- Job: holds the front of a drone's removable cover down on a floor plate, snaps in when the cover is pressed on, and lets go to one finger.
- Datum: the floor's underside, at the front edge of a window 24 mm wide and 18 mm long. The floor is 3 mm thick.
- The cover's inside lies about 65 mm above the datum and rises aft at about 26°. The catch is bonded there.
- The belly skin is 20 mm below the datum. A finger reaches up through a 26 × 34 mm opening in it.
- A second catch at the tail hooks the opposite way, so this one also locates the cover fore and aft.
- A lip in the hull's nose stands up inside the cover, and stops it after 0.4 mm if it slides aft.
- Near the tail the cover's sides fall aft by about 1 in 2, over frames whose edges lie 0.2 mm below them.
- Air suction pulls up with about 30 N.
- 150 a year, opened before and after every flight.

A snap that opens at every flight needs a long, soft spring, and the 65 mm between cover and floor provides it. I sinter the catch from PA12: the sloping pad and the barb come out in one piece, and 150 a year don't pay for a mould.

The leg is 16 mm wide and 4 mm thick, with about 56 mm free to bend. Clearing the 2.5 mm barb strains it by 3 × 4 × 2.5 / (2 × 56²) = 0.5% and takes about 6 N, which is easy for a finger.

The barb hooks forward under the window's edge with 0.3 mm of play, while the leg's face lies against that edge and locates the cover, but only softly: it gives 1 mm for every 2.4 N. The tail's catch is about as soft, so a push aft of some 6 N would slide this barb off its edge, if the lip in the nose didn't stop the cover after 0.4 mm, with 2.1 mm still hooked. Against a push forward there is at first only this spring and the grip of the magnets at the cover's sides. After 0.2 / 0.5 = 0.4 mm the cover meets the frames near the tail, and can only ride up on them until the barbs' 0.3 mm of play is used up. That makes (0.2 + 0.3) / 0.5 = 1 mm in all, with 1.5 mm of the tail's barb still hooked. Below the barb a ramp leads it in, and the tail runs 11 mm below the floor for the finger to push aft.

At the top the leg widens into a 24 × 30 mm pad, 2.5 mm thick, cut to the cover's slope for bonding.

CAD program (CadQuery, mm):

```python
"""Front catch."""

import math
import cadquery as cq

GLUE = 0.1
THICK, EDGE = 0.11, 2
REFLEX = 0.16
REFLEX_AT = 0.6
CATCH_Y, CATCH_W, CATCH_T, CATCH_TAIL, CATCH_PLAY, BARB = (58, 570), 16, 4, 11, 0.3, 2.5
CATCH_PAD = (24, 30, 2.5)
CUFF_GAP = 0.7
CUFF_BLEND = (148, 174)
DROOP, DROOP_Y = 20, 160
BODY_PLAN = [(0, 1, 664), (20, 5, 653), (40, 15, 635), (60, 31, 620), (80, 52, 608), (100, 77, 599), (120, 104, 591), (140, 128, 585), (160, 149, 579), (176, 160, 576), (200, 161, 576)]
WAIST_Y, HIP_Y, NECK_RUN = 430, 520, 35
DOME = [(0, 265, 85, 72, 54, 29, 26), (20, 265, 84.7, 71.5, 53, 30, 23), (40, 265, 83.7, 70, 50, 28, 11), (60, 265, 81.8, 68, 47, 23, 5), (80, 265, 78.6, 64, 43, 20, 4),
        (100, 268, 74, 59, 37, 16, 3), (120, 272, 68, 51, 28, 12, 3), (140, 278, 58, 40, 19, 9, 2), (160, 285, 40, 25, 12, 7, 2), (200, 290, 28, 19, 9, 6, 2)]
BELLY_Z = 51
BELLY = [(0, 205, BELLY_Z, BELLY_Z, 43, 27, 26), (20, 205, BELLY_Z, BELLY_Z, 43, 28, 23), (40, 205, BELLY_Z, BELLY_Z, 42, 26, 11), (60, 205, BELLY_Z, BELLY_Z, 40, 21, 5), (80, 205, BELLY_Z, BELLY_Z, 36, 18, 4),
         (100, 220, 49, 47, 30, 14, 3), (120, 240, 43, 39, 23, 11, 3), (140, 260, 34, 29, 16, 9, 2), (160, 280, 24, 19, 11, 7, 2), (200, 290, 19, 15, 9, 6, 2)]
FLOOR_Z = -21


def fair(rows, at):
    """The row between the given ones, on curves that pass through them and never overshoot."""
    k = min(max(sum(r[0] <= at for r in rows) - 1, 0), len(rows) - 2)
    step = rows[k + 1][0] - rows[k][0]
    t = (at - rows[k][0]) / step

    def slope(i, c):
        p, q = ((rows[j + 1][c] - rows[j][c]) / (rows[j + 1][0] - rows[j][0]) for j in (max(i - 1, 0), min(i, len(rows) - 2)))
        return 2 * p * q / (p + q) if p * q > 0 else 0

    return [(1 + 2 * t) * (1 - t) ** 2 * rows[k][c] + t * t * (3 - 2 * t) * rows[k + 1][c] + step * t * (1 - t) * ((1 - t) * slope(k, c) - t * slope(k + 1, c))
            for c in range(1, len(rows[0]))]


def spread(first, last, count):
    return [first + (last - first) * k / (count - 1) for k in range(count)]


def quarter(run, length):
    """Height of a quarter ellipse of that length, from 0 to 1."""
    return math.sqrt(max(1 - (1 - min(run / length, 1)) ** 2, 0))


def foil_z(u, side, chord):
    """Height of the upper (1) or lower (-1) surface at the fraction u of the chord: NACA thickness on a reflexed camber line."""
    half = 5 * THICK * (0.2969 * math.sqrt(u) - 0.126 * u - 0.3516 * u**2 + 0.2843 * u**3 - 0.1036 * u**4)
    return chord * (REFLEX * u * (1 - u) * (REFLEX_AT - u) + side * half) + side * EDGE / 2 * math.sqrt(u)


def across(rows, x):
    return fair([(-rows[1][0], *rows[1][1:]), *rows], abs(x))


def rim_z(y):
    """The seam between cover and hull droops toward the nose."""
    return -DROOP * max(1 - y / DROOP_Y, 0)


def shell_z(x, y, side):
    """Inside of the cover (1) or hull (-1): the pod, which blends into a cuff round the wing's root."""
    lead, trail = across(BODY_PLAN, x)
    crest_y, crest, waist, hip, neck, edge = across(DOME if side > 0 else BELLY, x)
    y = min(max(y, lead), trail)
    roof = fair([(0, crest), (crest_y, crest), (WAIST_Y, waist), (HIP_Y, hip), (trail - NECK_RUN, neck), (trail, edge)], y)[0]
    rim = side * rim_z(lead)
    pod = rim + (roof - rim) * quarter(y - lead, crest_y - lead)
    cuff = side * foil_z((y - lead) / (trail - lead), side, trail - lead) + CUFF_GAP * quarter(y - lead, 10)
    t = min(max((abs(x) - CUFF_BLEND[0]) / (CUFF_BLEND[1] - CUFF_BLEND[0]), 0), 1)
    return side * (pod + (cuff - pod) * t * t * (3 - 2 * t)) * quarter(trail - y, 2 + 0.7 * edge)


def lining(side, x, y, dx=0, dy=0, gap=2 * GLUE):
    """Height of a frame's edge that lies in the shell, for a frame dx or dy thick."""
    return side * (min(side * shell_z(x, y, side), side * shell_z(x + dx, y + dy, side)) - gap)


edge = CATCH_Y[0]
way = -1

middle = -CATCH_T / 2
under = lambda y: lining(1, 0, edge + way * y, dx=CATCH_PAD[0] / 2, gap=GLUE) - FLOOR_Z
roof = [(y, under(y)) for y in spread(middle - CATCH_PAD[1] / 2, middle + CATCH_PAD[1] / 2, 3)]
pad = (
    cq.Workplane("YZ")
    .polyline([(y, z - CATCH_PAD[2]) for y, z in roof] + roof[::-1])
    .close()
    .extrude(CATCH_PAD[0] / 2, both=True)
)
hook = (
    cq.Workplane("YZ")
    .polyline([(-CATCH_T, -CATCH_TAIL), (-1.5, -CATCH_TAIL), (BARB, -1.5), (BARB, -CATCH_PLAY), (0, -CATCH_PLAY),
               *[(y, under(y) - down) for y, down in ((0, 9), (3, 2), (-CATCH_T - 3, 2), (-CATCH_T, 9))]])
    .close()
    .extrude(CATCH_W / 2, both=True)
)
catch = pad.union(hook)

result = catch
```
